This is the cross beam of a moving gantry, 200 a year. Datum: middle of its underside, x along it, y forward, z up.

- Steel seats, centred at x = ±990, take M10 screws from above. From each seat's centre outward they stand at −60, 0, 60 (y = −109) and 0, 36, 72 (y = 109). An 8 mm dowel stands at 30 (y = −109).
- A 60 kg carriage runs on two size 25 rails, 1960 long, M6 every 60: one on top at y = −70, z = 200, one in front at y = 95, z = 55.
- A rack lies at z = 200, with M6 every 125 along y = 80.8.
- Buffer posts, 50 square, stand at x = ±1008, z = 185, each on four M8 threads 30 apart.
- A 3 mm end plate is screwed to each end, on M6 threads at y = ±80, z = 186 and at y = −82 and 80, z = 12.
- Two limit dogs for the carriage's switches stand on the rear face, y = −95, each on two M5 threads 30 apart, centred at x = −838.5 and 814.5, z = 190. A spacer for each end cover takes an M5 thread in the same face at x = ±1000, z = 160.

The carriage's underside passes at z = 240, but between the top rail and the rack its strikers and its pinion's screw hang down to z = 188. End covers allow 2340 of length, of which an oil pump on the left end plate needs 57 beyond the beam. The gantry brakes at 12 m/s², and the middle may then bend 0.1 mm.

Every kilogram here must be braked at 12 m/s², yet rails on two faces need thick metal under their screws. An extrusion puts metal only where it is needed. At 200 × 2.22 m = 444 m a year, its die is justified.

The 6061 section is a box with 8 mm walls and a 6 mm cross of ribs, about 70 kg in all. The metal is thicker under the rails and the rack, so M6 threads can be 15 mm deep. The deck is 10 mm thick for the buffers' M8 threads. Wings 14 mm thick reach y = ±123, which lets the M10 screws go in from above, outside the walls.

Rail and rack seats are milled after sawing, each with a shoulder that sets it straight.

Over 1980 mm with I about 60 × 10⁶ mm⁴, the carriage's 720 N bends the beam 0.03 mm sideways, and its own mass with rails and rack adds about 0.03 mm. The sum, under 0.06 mm, is inside the limit.

The model, in CadQuery:

```python
"""Beam."""

import math
import cadquery as cq

SIDES = {"left": -1, "right": 1}
PITCH = {3: 0.5, 4: 0.7, 5: 0.8, 6: 1, 8: 1.25, 10: 1.5, 12: 1.75, 24: 3}
CLEAR = {3: 3.4, 4: 4.5, 5: 5.5, 6: 6.6, 8: 9, 10: 11, 12: 13.5}
DOWEL_SEAT = 7.97
X_STROKE = 1525
X_OVERRUN = 45
DOG_LEAD = 5
RAIL25_W, RAIL25_TOP, RAIL25_SHOULDER = 23, 40, 4
RAIL_PITCH = 60
X_RAIL_L = 1960
MODULE = 2
TEETH = 30
HELIX = 19.528
TOOTH_PITCH = math.pi * MODULE / math.cos(math.radians(HELIX))
PITCH_R = TEETH * TOOTH_PITCH / (2 * math.pi)
RACK_BACK, RACK_SCREW = 22, 14
RACK_HOLES = [125 * (k + 0.5) for k in range(-7, 7)]
X_PINION_Y = 35
X_BUFFER_L = 40
BUFFER_POST = (50, 50, 45)
STOP_SCREW = 15
SENSOR_DROP = 10.5
X_SWITCHES = (-36, 12, 36)
SENSOR_GAP = {"steel": 1.5, "aluminium": 1}  # set by the thread of the switch
X_DOG_L = 70
DOG_H = 46
DOG_SCREW = 8
DOG_END = 20
BEAM_LENGTH, BEAM_HALF, BEAM_FRONT = 2220, 95, 92
BEAM_Z, BEAM_HIGH, BEAM_DECK = 775, 200, 185
BEAM_WING, BEAM_WING_T = 123, 14
BEAM_WALL, BEAM_RIB = 8, 6
BEAM_RAIL_Y, BEAM_RAIL_Z, BEAM_SEAT, BEAM_RACK_EDGE = -70, 55, 40, 62
SEAT_X = 990
SEAT_BOLT_Y = 109
SEAT_BOLTS, SEAT_DOWEL = [(x, -SEAT_BOLT_Y) for x in (-60, 0, 60)] + [(x, SEAT_BOLT_Y) for x in (0, 36, 72)], (30, -SEAT_BOLT_Y)  # the front row stands past the rail's end
BEAM_PORTS = [(-80, 186), (80, 186), (-82, 12), (80, 12)]
SPACER_AT = (1000, 935)
CARRIAGE_W = 271
X_STOP = X_STROKE / 2 + CARRIAGE_W / 2 + X_OVERRUN + X_BUFFER_L + BUFFER_POST[1] / 2


def both(half, middle=0):
    return middle - half, middle + half


def rail_holes(length):
    count = math.ceil(length / RAIL_PITCH)
    return [RAIL_PITCH * (k - (count - 1) / 2) for k in range(count)]


def holes(body, face, points, d, depth):
    """Holes into the body from a workplane that looks out of it."""
    return body.cut(face.pushPoints(points).circle(d / 2).extrude(-depth))


def tapped(body, face, points, m, depth):
    """Blind threads, drilled three pitches deeper."""
    body = holes(body, face, points, m, depth)
    return holes(body, face, points, round(m - PITCH[m], 1), depth + 3 * PITCH[m])


def oblong(x, y):
    (x0, x1), (y0, y1) = sorted(x), sorted(y)
    return [(x0, y0), (x1, y0), (x1, y1), (x0, y1)]


X_DOGS = (X_SWITCHES[0] - X_STROKE / 2 - X_DOG_L / 2 - DOG_LEAD, X_SWITCHES[1] + X_STROKE / 2 + X_DOG_L / 2 + DOG_LEAD)
DOG_DROP = DOG_H - DOG_SCREW - (RAIL25_TOP - SENSOR_DROP - SENSOR_GAP["steel"])  # its screws lie this far under the rail's seat


def dog_screws(length, middles=(0,)):
    return [v for middle in middles for v in both(length / 2 - DOG_END, middle)]


BEAM_SHOULDERS = (BEAM_RAIL_Y + RAIL25_W / 2, X_PINION_Y + PITCH_R + RACK_BACK, BEAM_RAIL_Z - RAIL25_W / 2)


def beam_section():
    """The extrusion's outline and chambers."""
    wing, wing_t, half, high, deck = BEAM_WING, BEAM_WING_T, BEAM_HALF, BEAM_HIGH, BEAM_DECK
    seat0, seat1 = both(BEAM_SEAT / 2, BEAM_RAIL_Z)
    rail_edge, waist = BEAM_RAIL_Y + BEAM_SEAT / 2, 100
    (rail, rack, ledge), crest, nose = BEAM_SHOULDERS, high + RAIL25_SHOULDER, half + RAIL25_SHOULDER
    outline = [(-wing, 0), (wing, 0), (wing, wing_t), (BEAM_FRONT, wing_t), (BEAM_FRONT, seat0), (nose, seat0), (nose, ledge), (half, ledge), (half, seat1),
               (BEAM_FRONT, seat1), (BEAM_FRONT, crest), (rack, crest), (rack, high), (BEAM_RACK_EDGE, high), (BEAM_RACK_EDGE, deck),
               (rail_edge, deck), (rail_edge, crest), (rail, crest), (rail, high), (-half, high), (-half, wing_t), (-wing, wing_t)]
    wall = BEAM_WALL
    back, front, rib, roof, boss = wall - half, BEAM_FRONT - wall, BEAM_RIB / 2, deck - 10, 14
    chambers = [oblong((back, -rib), (waist + rib, roof)), oblong((rib, front), (waist + rib, roof)),
                [(back + 2 * boss, wall), (-rib, wall), (-rib, waist - rib), (back, waist - rib), (back, wall + 2 * boss)],
                [(rib, wall), (front - boss, wall), (front - boss, seat1), (front, seat1 + boss), (front, waist - rib), (rib, waist - rib)]]
    return outline, chambers


def wing_bolts(side):
    return [(side * (SEAT_X + x), y) for x, y in SEAT_BOLTS]


outline, chambers = beam_section()
section = cq.Workplane("YZ", origin=(-BEAM_LENGTH / 2, 0, 0)).polyline(outline).close()
for chamber in chambers:
    section = section.polyline(chamber).close()
beam = section.extrude(BEAM_LENGTH)

top = cq.Workplane("XY", origin=(0, 0, BEAM_HIGH))
beam = tapped(beam, top, [(x, BEAM_RAIL_Y) for x in rail_holes(X_RAIL_L)], 6, 15)
front_seat = cq.Workplane("ZX", origin=(0, BEAM_HALF, BEAM_RAIL_Z))
beam = tapped(beam, front_seat, [(0, x) for x in rail_holes(X_RAIL_L)], 6, 15)
beam = tapped(beam, top, [(x, X_PINION_Y + PITCH_R + RACK_SCREW) for x in RACK_HOLES], 6, 15)

deck = cq.Workplane("XY", origin=(0, 0, BEAM_DECK))
stop_screws = [(x, y) for stop in both(X_STOP) for x in both(STOP_SCREW, stop) for y in both(STOP_SCREW)]
beam = holes(beam, deck, stop_screws, 8, 10)

back = cq.Workplane("XZ", origin=(0, -BEAM_HALF, 0))
beam = tapped(beam, back, [(x, BEAM_HIGH - DOG_DROP) for x in dog_screws(X_DOG_L, X_DOGS)], 5, 10)

wing = cq.Workplane("XY", origin=(0, 0, BEAM_WING_T))
for side in SIDES.values():
    beam = holes(beam, wing, wing_bolts(side), CLEAR[10], BEAM_WING_T)
    beam = holes(beam, wing, [(side * (SEAT_X + SEAT_DOWEL[0]), SEAT_DOWEL[1])], DOWEL_SEAT, BEAM_WING_T)
    end = cq.Workplane(cq.Plane((side * BEAM_LENGTH / 2, 0, 0), (0, 1, 0), (side, 0, 0)))
    beam = tapped(beam, end, [(y, side * z) for y, z in BEAM_PORTS], 6, 15)
    beam = holes(beam, back, [(side * SPACER_AT[0], SPACER_AT[1] - BEAM_Z)], 5, BEAM_WALL)

result = beam
```
